Design a small roller that stops a swashplate from turning. It sits on a steel pin, 4 mm in diameter, and runs up and down in a slot 6.2 mm wide, open at the top, in an upright anodised aluminium plate, 1.9 mm thick.

The pin points through the plate at a right angle when level and tilts by up to 8° up or down. As it tilts, it also moves up to 1.9 mm lengthwise through the plate. The roller must stay with the plate. It has 20 mm of free pin, with the middle of the plate 7 mm from the pin's free end.

Sideways load is 11 N. Expect dust, water and pesticide mist, and no regular greasing. We need 200 a year.

Two sliding pairs without regular grease, steel inside and anodised aluminium outside, point to phosphor bronze. It also stands the wet. The roller is turned from 9.525 mm bar in one go.

A 6 mm groove runs in the 6.2 mm slot. Flanges of 9 mm overlap the plate by 1.4 mm a side, so the roller stays on the plate while the pin slides through it. The bore is 4.1 mm for that reason, loose enough to slide and turn.

The groove is 3.4 mm wide, though the plate is only 1.9 mm. At 8° of tilt the flanges lean across the plate and need about 2.8 mm; a close groove would jam. Each flange is 1.5 mm thick, which makes the roller 6.4 mm long. The outer edges have a 0.3 mm chamfer.

The part in FreeCAD (millimetres):

```python
"""Guide roller. It slides on the swashplate's pin and runs in the guide's fork."""

import FreeCAD as App
import Part
from FreeCAD import Vector

ROLLER_D = 6
CHAMFER = 0.3

# A lathe profile of (r, z)
ROLLER_PROFILE = [
    (2.05, -3.2),
    (4.5 - CHAMFER, -3.2),
    (4.5, -3.2 + CHAMFER),
    (4.5, -1.7),
    (ROLLER_D / 2, -1.7),
    (ROLLER_D / 2, 1.7),
    (4.5, 1.7),
    (4.5, 3.2 - CHAMFER),
    (4.5 - CHAMFER, 3.2),
    (2.05, 3.2),
]

points = [Vector(r, 0, z) for r, z in ROLLER_PROFILE]
half_section = Part.Face(Part.makePolygon(points + points[:1]))
roller = half_section.revolve(Vector(0, 0, 0), Vector(0, 0, 1), 360)

result = roller
Part.show(result)
```
